This column turns on a bar robot's vertical axis and carries its upper arm. Datum: that axis, at the flange of the reducer below, whose 140 mm body enters the column and which takes twelve M6 on a 158 mm circle. The shoulder axis is level, 182 mm higher and 25 mm forward. There the arm, 126 mm wide with a head of 86 mm radius, swings between a reducer on the left (100 mm body, flange seat 106 mm from the middle, twelve M5 on 120 mm, driven from the right) and a bearing carrier on the right (117 mm spigot, face at 76 mm, six M4 on 125 mm). Peak loads are 600 N·m at the shoulder and 785 N·m of tilt. Twelve leads rise through the middle and leave to the right. Two 200 mm seal rings grip the foot; stop buffers wait at 122 mm radius, 13 mm up. The right cheek's 76 mm face also takes a cover (ten M4), a cable clamp (two M3, 52.5 mm apart) and an M4 earth screw. The arm swings from 45° below level in front to 190° up and over; each end has a 70 × 24 × 10 mm rubber pad on the fork's floor (two M4, 54 mm apart). Two M8 × 1 zeroing gauges point at the arm and at the fixed deck below. Splashed; 40 a year.

The arm needs support on both sides, so the column is a fork on a round foot. It is cast in A356 in sand, on its side, with one core for the fork and one for the cable room. A welded fork would need many joints close to the bores.

The gap is 134 mm, 4 mm more than the arm on each side, and its floor stays about 15 mm clear of the arm's head. On the left, a 10 mm lip takes the reducer's screws. They are driven from the right through twelve 9 mm holes in the other cheek, so their heads do not show on the left.

The foot is a 200 mm cylinder for the seal rings. Above it a hollow room leads the cables to a 66 × 28 mm window on the right. A lug 16 mm wide reaches out over the seals to meet the stop buffers.

The reducer and carrier seats are bored from three sides after casting.

The part in build123d (millimetres):

```python
"""Column. x points forward, y left, z up; the origin is on the vertical axis, 218 mm below the brief's datum."""

import math
from bisect import bisect
from collections import namedtuple
from itertools import accumulate
from build123d import *

Holes = namedtuple("Holes", "name places d depth kind clear", defaults=("plain", None))  # kind: plain, tapped, fine, reamed, sunk; clear: counterbore (d, height) above the place
Bore = namedtuple("Bore", "name place top steps")  # steps: (d, floor) along the place's z, from the mouth down
Reducer = namedtuple("Reducer", "name ratio grams od flange body front back pcd n m out opcd on om race hub bore nose track roller gear kind")


def up(x=0, y=0, z=0):
    return Pos(x, y, z)


def down(x=0, y=0, z=0):
    return Pos(x, y, z) * Rot(180, 0, 0)


def left(x=0, y=0, z=0):
    return Pos(x, y, z) * Rot(-90, 0, 0)


def right(x=0, y=0, z=0):
    return Pos(x, y, z) * Rot(90, 0, 0)


def astern(x=0, y=0, z=0):
    return Location(Plane((x, y, z), x_dir=(0, -1, 0), z_dir=(-1, 0, 0)))


def polar(r, angle, x=0, y=0):
    return x + r * math.cos(math.radians(angle)), y + r * math.sin(math.radians(angle))


def circle_of(place, pcd, count, start=0):
    return [place * Pos(*polar(pcd / 2, start + 360 * k / count)) for k in range(count)]


def steps(start, *lengths):
    """Corners (r, z) of a stepped round face from start, each step a (diameter, end)."""
    ends = [start, *(end for _, end in lengths)]
    return [(d / 2, z) for (d, end), begin in zip(lengths, ends) for z in (begin, end)]


def facing(joint, end, x, z, high, lean=0):
    """The seat of a buffer that stands square to a link's skin at (x, z) when the link is at this end of its range."""
    return joint * Rot(0, end, 0) * Pos(x, 0, z) * Rot(0, lean, 0) * (up() if end > 0 else down()) * Pos(0, 0, -high - x * math.radians(OVERRUN))


PITCH = {2.5: 0.45, 3: 0.5, 4: 0.7, 5: 0.8, 6: 1.0, 8: 1.25}
FINE_PITCH = 1.0
LEAD = 0.5  # lead-in chamfer
SEAM = 0.5  # between neighbouring covers and plates
DRAFT = 1.5
SHOULDER_X, SHOULDER_Z = 25, 400
RANGE = {"A1": (-170, 170), "A2": (-190, 45), "A3": (-120, 156), "A4": (-185, 185), "A5": (-120, 120), "A6": (-350, 350)}
REDUCER = {
    "A1": Reducer("hollow unit 40, oil-filled, 206 N m, tilting moment 849 N m", 80, (4070, 200, 6, 2090, 1080), 175, (16, 30), 140, 4, 70, 158, 12, 6, 118, 88, 12, 6, 30, 55, 46, 35, 124, 6, 101.6, "hollow"),
    "A2": Reducer("slim unit 40, oil-filled, 315 N m average, 765 N m momentary", 120, (2100, 90, 4, 1160, 700), 135, (4, 43), 100, 4, 49, 120, 12, 5, 94, 83, 12, 6, 24, 32, 19, 3, 101, 4.5, 101.6, "closed"),
    "A3": Reducer("slim unit 32, 151 N m average, 445 N m momentary", 120, (1250, 60, 2, 580, 470), 112, (2, 33), 88, 2, 39, 100, 12, 5, 78, 62, 12, 5, 17, 25, 14, 12, 78, 4, 81.3, "closed"),
    "A4": Reducer("high-torque hollow unit 20, 44 N m, tilting moment 187 N m", 80, (640, 50, 2, 400, 230), 89, (6, 19), 76, 4, 42, 83, 12, 3, 70, 62, 16, 3, 19, 38, 30, -1, 70, 3.5, 50.8, "through"),
    "A5": Reducer("flat unit 17, 27 N m average, 55 N m momentary", 100, (135, 8, 1, 93, 67), 62, (5, 11), 48, 1, 20, 55, 8, 3, 41, 33, 8, 3, 10, 13, 8, -4, 41, 2, 43.2, "flat"),
    "A6": Reducer("high-torque shaft unit 14, 10 N m", 80, (120, 2, 0.5, 124, 105), 53, (8, 14), 42, 2, 32, 47, 8, 2.5, 37, 31.5, 8, 2.5, 14, 8, 0, -6, 37, 1, 35.6, "shaft"),
}
SEAT_LIP = 10
R1, R2, R3, R4, R5, R6 = REDUCER.values()
OVERRUN = 0.5  # degrees from the end of a range to its polyurethane buffer
BUFFER_PAD = {"A2": (24, 70, 54), "A3": (20, 44, 32)}
BUFFER_PAD_HIGH = 10
GAUGE_THREAD = (8, 7)
GAUGE_SEAT = 14
GAUGE_WAY = 6.5
COMB_BOLTS = 52.5
COMB_AT = {"base": right(-69, 66, 52) * Rot(0, 0, 90), "column": right(-12, -76, 318) * Rot(0, 0, 180), "arm": right(501, -72, 10) * Rot(0, 0, 90)}
DECK_TOP = 201
A1_FACE = 188
STOP_LUG_WIDE = 16
BASE_GAUGE_R, BASE_GAUGE_ANGLE, BASE_GAUGE_Z = 94, -28, 256  # in the column's wall beside the front buffer, aimed at the deck
DECK_NOTCH = Rot(0, 0, BASE_GAUGE_ANGLE) * up(BASE_GAUGE_R, 0, DECK_TOP)
COLUMN_ROWS = [(203, 0, 100), (245, 0, 100), (270, 0, 101), (295, 2, 105), (320, 8, 114), (345, 16, 126), (370, 22, 135), (400, 25, 141), (445, 25, 143), (495, 25, 143)]
COLUMN_FOOT, COLUMN_GAP, HEAD_R = COLUMN_ROWS[0][0], 67, 86
CHEEK_BACK = [(-73, 385), (-86, 330), (-100, 270), (-125, 195)]
CHEEK_FRONT = [(135, 195), (112, 235), (82, 266), (72, 296), (83, 332)]
LEFT_CHEEK = [(COLUMN_GAP, 0), (84, 3), (102, 10), (120, 21)]  # y, and how far the outline has drawn in
DOME_LEAN = 12  # the right cheek and its cover, in rows from the shoulder down: back, front, depth, fullness
DOME_ROWS = [(0, -HEAD_R, HEAD_R, 55, 3.6), (8, -HEAD_R, HEAD_R - 0.2, 55, 3.6), (34, -85.5, 79, 54, 3.6), (69, -84.5, 68, 51, 3.5), (99, -83, 65, 46, 3.2), (125, -80, 70, 39, 2.8), (155, -71, 81, 30, 2.2), (185, -55, 92, 24, 2)]
COLUMN_FLOOR = [(-130, 287), (-60, 298), (0, 301), (30, 294), (66, 274), (100, 253), (130, 245)]
COLUMN_ROOM, COLUMN_ROOM_R = [(-95, 240), (-95, 278), (-62, 282), (-50, 290), (-4, 295), (28, 286), (50, 267), (76, 248), (76, 240)], 90
COLUMN_WINDOW_AT, COLUMN_WINDOW = (-12, 278), (66, 28)
STOP_LUG, STOP_LUG_ROOT = [(92, 229.5), (108, 229.5), (112, 221), (130, 221), (130, 231), (104, 251), (92, 251)], (99, 238.5, 20, 19, 34)  # it reaches over the V-ring, and its top slopes under the lowered arm
SHOULDER_CAP_Y = 116
COVER_Y = 76
COVER_FOOT = 240
COLUMN_EARTH = right(37, -COVER_Y, COLUMN_WINDOW_AT[1]) * Rot(0, 0, -90)
COVER_UPPER = [*(polar(73, a, SHOULDER_X, SHOULDER_Z) for a in (-26, 23, 67, 114, 164)), (-58, 360)]
COVER_LOWER = [(-65, 305), (-48, 254), (46, 254), (56, 305)]
GAUGE_LUG, SHOULDER_GAUGE_R, SHOULDER_GAUGE_ANGLE, SHOULDER_GAUGE_Y = 22, HEAD_R - 1, 135, 87
SHOULDER_GAUGE = polar(SHOULDER_GAUGE_R, SHOULDER_GAUGE_ANGLE, SHOULDER_X, SHOULDER_Z)
PAD, PAD_BOLTS, COLUMN_PAD = (52, 24), 20, left(0, 96, 274)  # oval seats for accessories
CARRIER = {"A2": (133, 117, 125, 90), "A3": (100, 84, 92, 72)}  # flange, pilot, bolt circle, bore
CARRIER_SCREWS = 6
A1_SEAT = A1_FACE + R1.flange[1]
COLUMN_BORES = [
    Bore("reducer 1 seat", down(), -COLUMN_FOOT, [(R1.od + 2, -A1_SEAT), (R1.body, -A1_FACE - R1.back - 1)]),
    Bore("cap seat", left(SHOULDER_X, 0, SHOULDER_Z), SHOULDER_CAP_Y, [(R2.body, SHOULDER_CAP_Y - SEAT_LIP - 4)]),
    Bore("reducer 2 seat", right(SHOULDER_X, 0, SHOULDER_Z), -COLUMN_GAP, [(R2.od + 1, SEAT_LIP - SHOULDER_CAP_Y)]),
    Bore("carrier seat", right(SHOULDER_X, 0, SHOULDER_Z), COVER_Y, [(CARRIER["A2"][1], COLUMN_GAP - 1)]),
]
COLUMN_HOLES = [
    Holes("reducer 1 screws", circle_of(down(z=A1_SEAT), R1.pcd, R1.n, 180 / R1.n), R1.m, 13, "tapped"),
    Holes("reducer 2 screws", circle_of(left(SHOULDER_X, SHOULDER_CAP_Y, SHOULDER_Z), R2.pcd, R2.n, 180 / R2.n), R2.m, SEAT_LIP + 2, "tapped"),
    Holes("ways for them and their driver", circle_of(right(SHOULDER_X, -COVER_Y, SHOULDER_Z), R2.pcd, R2.n, 180 / R2.n), 9, COVER_Y - COLUMN_GAP + 1),
    Holes("carrier screws", circle_of(right(SHOULDER_X, -COVER_Y, SHOULDER_Z), CARRIER["A2"][2], CARRIER_SCREWS), 4, 11, "tapped"),
    Holes("cover screws", [right(x, -COVER_Y, z) for x, z in COVER_UPPER + COVER_LOWER], 4, 11, "tapped"),
    Holes("gauge cartridge", [left(SHOULDER_GAUGE[0], SHOULDER_GAUGE_Y - 2, SHOULDER_GAUGE[1])], GAUGE_THREAD[0], 20, "fine", (GAUGE_SEAT, 17)),
    Holes("accessory seat", circle_of(COLUMN_PAD, PAD_BOLTS, 2), 4, 6, "tapped"),
    Holes("harness clamp screws", circle_of(COMB_AT["column"], COMB_BOLTS, 2), 3, 6.8, "tapped"),
    Holes("earth screw", [COLUMN_EARTH], 4, 8.5, "tapped"),
    Holes("blanking screws", [astern(-96.5, 0, 233.5), astern(-97, 0, 273), right(0, -96.5, 232.5)], 5, 10, "tapped", (11, 5)),
]
SHOULDER_BUFFERS = [facing(Pos(SHOULDER_X, 0, SHOULDER_Z), end, x, z, BUFFER_PAD_HIGH, lean) for end, (x, z, lean) in zip(RANGE["A2"], ((120, 77.4, 4.5), (125, -51.3, -11)))]
COLUMN_BUFFERS = Holes("buffers", [hole for pad in SHOULDER_BUFFERS for hole in circle_of(pad, BUFFER_PAD["A2"][2], 2, 90)], 4, 7.6, "tapped")
BASE_GAUGE = DECK_NOTCH * Pos(0, 0, BASE_GAUGE_Z - DECK_TOP)
BASE_GAUGE_HOLES = [Holes("gauge cartridge", [BASE_GAUGE], GAUGE_THREAD[0], 9, "fine"), Holes("gauge way", [DECK_NOTCH * down(z=COLUMN_FOOT - DECK_TOP)], GAUGE_WAY, BASE_GAUGE_Z - COLUMN_FOOT - 6)]
SLOPE = math.tan(math.radians(DRAFT))


def spun(section):
    """The solid that a half section (r, z) sweeps about z."""
    return Solid.revolve(Face(Wire.make_polygon([(r, 0, z) for r, z in section])), 360, Axis.Z)


def thread_pitch(holes):
    return FINE_PITCH if holes.kind == "fine" else PITCH[holes.d]


def pilot_drill(holes):
    """Diameter and full depth of the drill that opens these holes."""
    if holes.kind in ("tapped", "fine"):
        return round(holes.d - thread_pitch(holes) + 0.001, 2 if holes.d < 3 else 1), holes.depth + 2 * thread_pitch(holes)
    return (round(holes.d - (0.2 if holes.d <= 13 else 0.5), 1), holes.depth + 1) if holes.kind == "reamed" else (holes.d, holes.depth)


def drill(*groups):
    """Cuts groups of holes, each with its drill point, from the piece being built."""
    tools = []
    for holes in groups:
        d, depth = pilot_drill(holes)
        wall = steps(0, (holes.d, -holes.depth), (d, -depth)) if d < holes.d else steps(0, (d, -depth))
        if holes.kind == "sunk":
            wall[0] = (d / 2, (d - holes.clear[0]) / 2)
        if holes.clear:
            wall = steps(holes.clear[1], (holes.clear[0], 0)) + wall
        tool = spun([(0, wall[0][1]), *wall, (0, -depth - 0.3 * d)])
        tools += [place * tool for place in holes.places]
    add(tools, mode=Mode.SUBTRACT)


def bore(*bores):
    """Cuts stepped bores, each step with its lead-in, from the piece being built."""
    for seat in bores:
        wall, top = [], seat.top
        for d, floor in seat.steps:
            wall += [(d / 2 + LEAD, top), (d / 2, top - LEAD), (d / 2, floor)]
            top = floor
        wall[0] = (wall[0][0] + LEAD, seat.top + LEAD)
        add(seat.place * spun([(0, seat.top + LEAD), *wall, (0, top)]), mode=Mode.SUBTRACT)


def slab(x=(-900, 900), y=(-900, 900), z=(-900, 900)):
    return Solid.make_box(x[1] - x[0], y[1] - y[0], z[1] - z[0], Plane((x[0], y[0], z[0])))


def rod(place, d, start, end, end_d=None):
    """A cylinder or cone along a place's z."""
    return place * spun([(0, start), (d / 2, start), ((end_d or d) / 2, end), (0, end)])


def rounded(corners):
    """A closed outline through corners (point, radius)."""
    edges, ends = [], []
    points = [Vector(point) for point, _ in corners]
    for before, here, after, (_, radius) in zip(points[-1:] + points[:-1], points, points[1:] + points[:1], corners):
        back, on = (before - here).normalized(), (after - here).normalized()
        half = math.radians(back.get_angle(on)) / 2
        ends.append((here + back * (radius / math.tan(half)), here + (back + on).normalized() * (radius / math.sin(half) - radius) if radius else None, here + on * (radius / math.tan(half))))
    for (start, middle, end), following in zip(ends, ends[1:] + ends[:1]):
        edges += [Edge.make_three_point_arc(start, middle, end)] if middle else []
        edges.append(Edge.make_line(end, following[0]))
    return Wire(edges)


def oblong(length, width, radius):
    return Face(rounded([((i * length / 2, j * width / 2), radius) for i, j in ((1, 1), (-1, 1), (-1, -1), (1, -1))]))


def prism(place, face, start, end):
    return place * Pos(0, 0, start) * Solid.extrude(face, (0, 0, end - start))


def even(rows, count):
    """Rows at even steps, on curves that pass through the given ones and never overshoot them."""
    spans = [math.hypot(b[0] - a[0], max(abs(v - u) for u, v in zip(a[1:5], b[1:5]))) for a, b in zip(rows, rows[1:])]
    rates = [[(v - u) / h for u, v in zip(a, b)] for a, b, h in zip(rows, rows[1:], spans)]
    slopes = [rates[0], *([2 * p * q / (p + q) if p * q > 0 else 0 for p, q in zip(a, b)] for a, b in zip(rates, rates[1:])), rates[-1]]
    run, out = [0, *accumulate(spans)], []
    for i in range(count - 1):
        s = i * run[-1] / (count - 1)
        k = bisect(run, s) - 1
        t, h = (s - run[k]) / spans[k], spans[k]
        out.append([(1 + 2 * t) * (1 - t) ** 2 * a + t * (1 - t) ** 2 * h * p + t * t * (3 - 2 * t) * b + t * t * (t - 1) * h * q for a, b, p, q in zip(rows[k], rows[k + 1], slopes[k], slopes[k + 1])])
    return [*out, rows[-1]]


def arch(x, y0, y1, base, top, fullness):
    """Half a superellipse across x, from y1 over the top to y0, leaning in by the draft."""
    y, half, high = (y0 + y1) / 2, (y1 - y0) / 2, top - base
    lean, turns = SLOPE * abs(high), [k * math.pi / 400 for k in range(401)]
    rise = [abs(math.sin(t)) ** (2 / fullness) if 0 < k < 400 else 0 for k, t in enumerate(turns)]
    fine = [(x, y + (half - lean * r) * math.copysign(abs(math.cos(t)) ** (2 / fullness), math.cos(t)), base + high * r) for t, r in zip(turns, rise)]
    run = [0, *accumulate(math.dist(a, b) for a, b in zip(fine, fine[1:]))]
    spots = [(bisect(run, run[-1] * k / 12) - 1, run[-1] * k / 12) for k in range(1, 12)]
    points = [Vector(fine[0]), *(Vector(fine[i]) + (Vector(fine[i + 1]) - Vector(fine[i])) * ((s - run[i]) / (run[i + 1] - run[i])) for i, s in spots), Vector(fine[-1])]
    return Edge.make_spline(points, [Vector(0, -lean, way * high).normalized() * (run[-1] / 12) for way in (1, -1)], parameters=list(range(13)), scale=False)


def drawn_in(points, by, closed=False):
    """An anticlockwise run of points, each moved inward."""
    out = []
    for k, here in enumerate(points):
        before, after = (points[k - 1], points[(k + 1) % len(points)]) if closed else (points[max(k - 1, 0)], points[min(k + 1, len(points) - 1)])
        way = sum(((Vector(b) - Vector(a)).normalized() for a, b in ((before, here), (here, after)) if a != b), Vector()).normalized()
        out.append((here[0] - way.Y * by, here[1] + way.X * by))
    return out


def oval_seat(place):
    return prism(place, Face(Wire([Edge.make_ellipse(PAD[0] / 2, PAD[1] / 2)])), 0, 12)


def pad_seat(axis):
    return oblong(*(size + 2 for size in BUFFER_PAD[axis][:2]), 4)


def cast_lug(x, z, length, high, wide):
    """A block across the parting at y = 0, drafted to both sides."""
    return extrude(right(x, 0, z) * oblong(length, high, 3), wide / 2, both=True, taper=3, mode=Mode.PRIVATE)


def column_body():
    return Solid.make_loft([Wire.make_circle(r, Plane((x, 0, z), x_dir=(1, 0, 0))) for z, x, r in even(COLUMN_ROWS, 16)])


def column_cheek():
    """The left cheek: its side outline, drawn in toward the cap."""
    outline, wires = [*CHEEK_FRONT, *(polar(HEAD_R, a, SHOULDER_X, SHOULDER_Z) for a in range(-25, 156, 20)), *CHEEK_BACK], []
    for y, inset in LEFT_CHEEK:
        points = [Vector(x, y, z if 0 < i < len(outline) - 1 else outline[0][1]) for i, (x, z) in enumerate(drawn_in(outline, inset))]
        wires.append(Wire([Edge.make_spline(points, parameters=[0, *accumulate(map(math.dist, outline, outline[1:]))]), Edge.make_line(points[-1], points[0])]))
    return Solid.make_loft(wires)


def column_floor(half=COLUMN_GAP, to=COLUMN_FOOT - 20):
    """What lies between the floor of the fork and the level given."""
    top = [Vector(x, -half, z) for x, z in COLUMN_FLOOR]
    rest = Wire.make_polygon([top[-1], (top[-1].X, -half, to), (top[0].X, -half, to), top[0]], close=False)
    return Solid.extrude(Face(Wire([Edge.make_spline(top), *rest.edges()])), (0, 2 * half, 0))


def gauge_lug(at, start, end):
    return rod(left(at[0], 0, at[1]), GAUGE_LUG, start, end, GAUGE_LUG - 3)


def column_outside(stock=0):
    """The column without its hollows; stock stays on the cap's and the cover's face."""
    with BuildPart() as column:
        add([column_floor(), column_cheek(), slab(y=(-200, 0), z=(0, COVER_FOOT)), slab(y=(-200, -COVER_Y), z=(0, COVER_FOOT + stock))])
        add(column_body(), mode=Mode.INTERSECT)
        add(column_dome(0, COLUMN_GAP - 1, COVER_Y + stock, COVER_FOOT))
        add(slab(y=(SHOULDER_CAP_Y + stock, 200)), mode=Mode.SUBTRACT)
        add(gauge_lug(SHOULDER_GAUGE, COLUMN_GAP, SHOULDER_GAUGE_Y))
        extrude(right() * Face(rounded([(corner, 3) for corner in STOP_LUG])), STOP_LUG_WIDE / 2, both=True, taper=3)
        add(cast_lug(*STOP_LUG_ROOT))
        add([rod(BASE_GAUGE, GAUGE_SEAT, 0, 40), *(prism(place, pad_seat("A2"), 0, 12) for place in SHOULDER_BUFFERS)], mode=Mode.SUBTRACT)
    return column.part


def column_room(window_to=COVER_Y + 1):
    with BuildPart() as room:
        add(prism(right(), Face(rounded([(corner, 4) for corner in COLUMN_ROOM])), -COLUMN_ROOM_R + 8, COLUMN_GAP - 6))
        add(rod(up(), 2 * COLUMN_ROOM_R, 0, SHOULDER_Z), mode=Mode.INTERSECT)
        add(prism(right(COLUMN_WINDOW_AT[0], 0, COLUMN_WINDOW_AT[1]), oblong(*COLUMN_WINDOW, 12), 0, window_to))
    return room.part


def column_dome(wall, start, end=200, foot=COVER_FOOT + SEAM):
    """A slice of the right cheek: lofted below the shoulder, and swung about its axis above."""
    roofs = [arch(u, back + wall, front - wall, 0, depth - wall, fullness) for u, back, front, depth, fullness in even(DOME_ROWS, 16)]
    halves = [[roof.trim(0, 0.5), roof.trim(0.5, 1), *Wire.make_polygon([roof @ 1, (roof @ 0 + roof @ 1) / 2, roof @ 0], close=False).edges()] for roof in roofs]
    faces = [face for face in Solid.make_loft(map(Wire, halves)).faces() if face.center().X > 1]
    faces += [Face.revolve(edge, 180, Axis.Z) for edge in halves[0] if (edge @ 0.5).Y > 0]
    dome = right(SHOULDER_X, -COLUMN_GAP, SHOULDER_Z) * Rot(0, 0, -90 - DOME_LEAN) * Solid(Shell(faces)).fix()
    return (dome & slab(y=(-end, -start), z=(foot + wall, 600))).solid()


with BuildPart() as column:
    add(column_outside())
    add([column_room(), oval_seat(COLUMN_PAD)], mode=Mode.SUBTRACT)
    bore(*COLUMN_BORES)
    drill(*COLUMN_HOLES, COLUMN_BUFFERS, *BASE_GAUGE_HOLES)

result = column.part
```
